On the right of a micro quadcopter's nose, one part joins the two decks, holds one side of the camera and meets obstacles first.

Datum: distances ahead of the craft's middle, up from the lower deck's top face, and outward from the part's inner face.

- Lower deck: 3 mm thick, front edge 46.2 ahead, M2 screws from below at 29.2 and 42.5 ahead, 2.25 outward.
- Upper deck: underside 23 up, 2 mm thick, front edge 36.2 ahead, M2 screw from above at 32.1 ahead, 2.25 outward.
- Screws enter 3 mm and have 0.1 mm play all round in the decks.
- A soft camera mount snaps into an opening; its groove is 1.2 mm wide. Camera screws lie 38.5 to 53 ahead and 3.5 to 19.5 up.
- Propeller tips pass 6 mm outward; stay within 5 mm.
- A 50 N knock on the nearby motor arm passes partly through the part.
- Light, weatherproof, 500 a year.

Threads, a thin snap edge and crash loads in one light part call for metal: 6061-T6, milled from both sides and anodised.

Three thicknesses put material where it works. A 1.2 mm web fits the mount's groove, a 3.2 mm rim stiffens the nose, and 4.5 mm bosses hold the screws. The threads run down the middle of the bosses, with 1.25 mm of metal on each side, and are 3.7 mm deep for 3 mm of screw.

A toe below and a brow above hook over the decks' front edges with 0.05 mm gaps. That is less than the screws' play, so a frontal hit reaches the deck edges before it shears the screws. Small reliefs in those corners clear the decks' edges.

The leg rests on the lower deck for about 20 mm. Where the narrow neck behind the opening stands on it, a 2 mm radius eases the bending from a knock on the arm.

The model, in build123d:

```python
"""Right cheek."""

from functools import cache
from math import radians, tan
from build123d import *

BOTTOM_T = 3
BAY_H = 23
TOP_T = 2
THREAD_D = 2
PITCH = 0.4
THREAD_DEPTH = 3.7
CORE_D = THREAD_D - PITCH
CORE_DEPTH = 4.4
DRILL_ANGLE = 140
MOUTH_D = 2.4  # countersunk, to lead the screw in
CHEEK_SCREW_X = 10.25
CHEEK_LOW_SCREWS = (29.2, 42.5)  # ahead of the middle
CHEEK_TOP_SCREW = 32.1
TOE = 46.2  # the bottom plate's front edge, which the cheeks' toes hook over
BROW = 36.2  # the top plate's front edge
BUTT_GAP = 0.05  # less than the screws' play, so that these edges locate the cheeks and take a knock on the nose
CAMERA_W = 14  # 14 mm camera
FLANGE_T = 1
CHEEK_X = CAMERA_W / 2 + FLANGE_T
WEB_T, RIM_T, BOSS_T = 1.2, 3.2, 4.5
RIM_BEVEL, BOSS_BEVEL = 0.8, 1
CORNER_R, RELIEF_AT = 0.8, 0.5  # inside corners
BEVEL_TIP = 0.1  # the bevel's cone runs out this far beside the rim
CHEEK_H = BAY_H + TOP_T
NOSE = [(43, CHEEK_H, 16), (49.1, 22.4, 1.5), (49.4, 18.9, 2), (51.8, 16.5, 8), (53.9, 13, 2), (56.6, 12.5, 1.8),
        (59.3, 7, 10), (56.2, 0.1, 8), (50.8, -BOTTOM_T, 8)]
LEG_HEEL, LEG_KNEE, LEG_ROOT = (24.9, 0), (26.2, 4.5), (35.2, 8.7)
LEG_ROOT_R = 2  # where the neck stands on the leg: a knock on a front pad bends the cheek most here
NECK = [(34, 17.1), (29.3, 18.5), (28.2, BAY_H)]
RIM_INSIDE = [(42.7, 23.4, 14), (47.6, 21.3, CORNER_R), (47.9, 18.2, 3.6), (50.5, 15.5, 6), (52.9, 11.6, 3.4),
              (55.5, 11.1, CORNER_R), (57.5, 7, 8), (54.9, 1.2, 6), (51, -1.1, 6)]
RIM_INSIDE_ENDS = (23.4, -1.4)  # heights at which it meets the top and the front boss
REAR_BOSS = [(24.3, -2), (33.6, -2), (31, 6.9), (26, 4.6)]
FRONT_BOSS = [(41.2, -2), (43, -5), (50.7, -5), (44.8, 5.3), (40.4, 5.3), (39.3, 3.8)]
TOP_BOSS = [(27.2, 27), (29.3, 18.5), (33.6, 17.2), (38.2, 22.2), (37.6, 27)]
RIM_BEVEL_ENDS = (39.4, 50.9)  # where the outer bevel runs out before the bosses, above and below
WINDOW = [(41.3, 21.2, 3), (46.1, 21, 2.2), (47.3, 17.6, 3), (50, 14.1, 8), (51.4, 11.4, 2.5), (54.8, 9.9, 2.2),
          (55.7, 5, 4), (52.7, 1.4, 2.6), (44.6, 5.8, 12), (37.8, 8.2, 3.2), (36.4, 16, 3.5)]


def outline(corners):
    """A face from corners; those with a third number are rounded to that radius."""
    with BuildSketch(mode=Mode.PRIVATE) as shape:
        with BuildLine():
            Polyline(*[c[:2] for c in corners], close=True)
        make_face()
        for x, y, radius in (c for c in corners if len(c) == 3):
            fillet(shape.vertices().sort_by_distance((x, y, 0))[0], radius)
    face = shape.sketch.face()
    return face if face.normal_at().Z > 0 else -face


def tapped_hole(plane):
    """An M2 hole that goes into the work against the plane's normal."""
    point = CORE_D / 2 / tan(radians(DRILL_ANGLE / 2))
    with BuildPart(mode=Mode.PRIVATE) as hole:
        with BuildSketch(Plane.XZ):
            add(outline([(0, 0), (MOUTH_D / 2, 0), (THREAD_D / 2, (THREAD_D - MOUTH_D) / 2), (THREAD_D / 2, -THREAD_DEPTH),
                         (CORE_D / 2, -THREAD_DEPTH), (CORE_D / 2, -CORE_DEPTH), (0, -CORE_DEPTH - point)]))
        revolve(axis=Axis.Z)
    return plane * hole.part


@cache
def cheek_outline():
    brow, toe = BROW + BUTT_GAP, TOE + BUTT_GAP
    with BuildSketch() as profile:
        add(outline([(brow, BAY_H), (brow, CHEEK_H), *NOSE, (toe, -BOTTOM_T), (toe, 0),
                     LEG_HEEL, LEG_KNEE, (*LEG_ROOT, LEG_ROOT_R), (*NECK[0], CORNER_R), *NECK[1:]]))
        with Locations((brow - RELIEF_AT, BAY_H + RELIEF_AT), (toe - RELIEF_AT, -RELIEF_AT)):
            Circle(CORNER_R, mode=Mode.SUBTRACT)  # reliefs for the plates' edges
    return profile.sketch.face()


def cheek_bosses():
    return [outline(boss) for boss in (REAR_BOSS, FRONT_BOSS, TOP_BOSS)]


def cheek_recess():
    """What is sunk to the web, between the rim and the bosses; it is open to the rear."""
    top, low = ((x0 + (x1 - x0) * (y - y0) / (y1 - y0), y, CORNER_R)
                for ((x0, y0), (x1, y1)), y in zip((TOP_BOSS[3:5], FRONT_BOSS[2:4]), RIM_INSIDE_ENDS))
    return outline([*TOP_BOSS[1:4], top, *RIM_INSIDE, low, *FRONT_BOSS[3:], FRONT_BOSS[0], *REAR_BOSS[1:3], (TOP_BOSS[1][0], BAY_H / 2)])


def nose_between(top_end, low_end):
    """The nose, and the room ahead of these two distances from the middle."""
    behind = BROW - 5
    return (outline([(behind, CHEEK_H), *NOSE, (behind, -BOTTOM_T)]),
            outline([(top_end, 2 * BAY_H), (top_end, BAY_H / 2), (low_end, BAY_H / 4), (low_end, -BAY_H), (2 * TOE, -BAY_H), (2 * TOE, 2 * BAY_H)]))


def bevel(top_end, low_end, face_z, way):
    """What a 90 degree cone takes off the nose's edge at face_z; way is +1 if it comes from +z."""
    nose, ahead = nose_between(top_end, low_end)
    runs = []  # start, middle and end of each line or arc: a point and its outward normal
    for edge in (nose.outer_wire() & ahead).edges():
        turn = 1 if (edge % 0.5).cross(edge @ 0.5 - Vector(BROW, BAY_H / 2)).Z > 0 else -1
        runs.append((edge.geom_type, [(edge @ t, (edge % t).rotate(Axis.Z, 90 * turn)) for t in (0, 0.5, 1)[::turn]]))
    runs.sort(key=lambda run: -run[1][1][0].Y)

    def track(half):
        with BuildSketch(mode=Mode.PRIVATE) as band:
            with BuildLine():
                for kind, run in runs:
                    for side in (1, -1):
                        points = [p + n * (BEVEL_TIP + side * half) for p, n in run]
                        Line(points[::2]) if kind == GeomType.LINE else ThreePointArc(points)
                for (p, n), turn in ((runs[0][1][0], 90), (runs[-1][1][2], -90)):
                    ThreePointArc([p + n * BEVEL_TIP + n.rotate(Axis.Z, k * turn) * half for k in range(3)])
            make_face()
        return Pos(0, 0, face_z + way * (half - RIM_BEVEL - BEVEL_TIP)) * band.sketch.face()

    with BuildPart(mode=Mode.PRIVATE) as groove:
        loft([track(BEVEL_TIP / 2), track(RIM_BEVEL + 2 * BEVEL_TIP)], ruled=True)
    return groove.part


CHEEK_THREADS = [Plane((ahead, y, CHEEK_SCREW_X - CHEEK_X), z_dir=(0, way, 0))
                 for ahead, y, way in [(a, 0, -1) for a in CHEEK_LOW_SCREWS] + [(CHEEK_TOP_SCREW, BAY_H, 1)]]
INNER_BEVEL_ENDS = (BROW - 1, TOE - 1)


@cache
def make_right_cheek():
    up = (0, 0, 1)
    with BuildPart() as cheek:
        extrude(cheek_bosses(), BOSS_T, dir=up)
        chamfer(cheek.edges().group_by(Axis.Z)[-1], BOSS_BEVEL)
        extrude((cheek_outline() - cheek_recess()).faces(), RIM_T, dir=up)
        extrude(cheek_outline(), WEB_T, dir=up)
        extrude(cheek_outline(), BOSS_T, dir=up, mode=Mode.INTERSECT)
        extrude(outline(WINDOW), WEB_T, dir=up, mode=Mode.SUBTRACT)
        add(bevel(*RIM_BEVEL_ENDS, RIM_T, 1), mode=Mode.SUBTRACT)
        add(bevel(*INNER_BEVEL_ENDS, 0, -1), mode=Mode.SUBTRACT)
        add([tapped_hole(plane) for plane in CHEEK_THREADS], mode=Mode.SUBTRACT)
    return cheek.part


result = make_right_cheek()
```
